A steering cylinder on a small construction machine needs a fixed anchor on its axle beam, an 80 mm square box tube with 4 mm wall. Measured from the beam's centreline and underside, the cylinder's pin stands 150 mm ahead and the centre of its ball eye 25 mm below. The ball is 26 mm long and clamped by an upright M20 bolt. The cylinder lies parallel to the beam, swings 5°, and pushes with up to 19.6 kN or pulls with up to 14.7 kN. Its body is 60 mm across and starts 42 mm from the pin. The joint lives in concrete slurry and is hosed down. 240 are needed a year.

The anchor has to carry a sideways force 110 mm out from the beam's face. A flat plate of S355, laser cut and welded under the beam, does it without a bend. At 12 mm thick it just fills the space between beam and ball (25 − 13), so no spacer is needed.

At the beam's face the plate is 92 mm wide: 19.6 kN × 110 mm / 16,900 mm³ = 127 MPa. The ball pulls 19 mm below the plate's middle, which twists the neck beside the bolt with 372 N m, about 140 MPa in shear. A 10 mm plate would reach some 205 MPa there, which is yield in shear.

The plate tapers toward the tip, which keeps it clear of the cylinder's body as that swings. The hole is 20.5 mm for the M20 bolt. The foot reaches 25 mm past the beam's centreline, for long weld seams.

The part in FreeCAD (millimetres):

```python
"""Cylinder lug. y runs ahead from the beam's centreline; the top face, z = 12, lies against the beam's underside."""

from math import sin, tan
import FreeCAD as App
import Part
from FreeCAD import Vector

Z = Vector(0, 0, 1)
PLATE = 12
STEER_ARM = 150
LINK_HOLE = 20.5


def outline(*corners):
    """A flat shape through (u, v, radius) corners."""
    points = [Vector(u, v, 0) for u, v, radius in corners]
    arcs = []
    for i, (u, v, radius) in enumerate(corners):
        corner = points[i]
        back = (points[i - 1] - corner).normalize()
        ahead = (points[(i + 1) % len(points)] - corner).normalize()
        half = back.getAngle(ahead) / 2
        reach = radius / tan(half)
        middle = corner + (back + ahead).normalize() * (radius / sin(half) - radius)
        arcs.append((corner + back * reach, middle, corner + ahead * reach))

    edges = []
    for i, (start, middle, end) in enumerate(arcs):
        edges.append(Part.Arc(start, middle, end).toShape())
        edges.append(Part.LineSegment(end, arcs[(i + 1) % len(arcs)][0]).toShape())
    return Part.Face(Part.Wire(edges))


def flat_plate(thickness, corners, *bores):
    """Plate on z = 0 with its outline and its holes, each (d, [places])."""
    part = outline(*corners).extrude(Z * thickness)
    for d, places in bores:
        for x, y in places:
            part = part.cut(Part.makeCylinder(d / 2, thickness, Vector(x, y, 0), Z))
    return part


result = flat_plate(PLATE, [(-46, -25, 6), (46, -25, 6), (46, 50, 60), (26, STEER_ARM + 28, 24), (-26, STEER_ARM + 28, 24), (-46, 50, 60)], (LINK_HOLE, [(0, STEER_ARM)]))
Part.show(result)
```
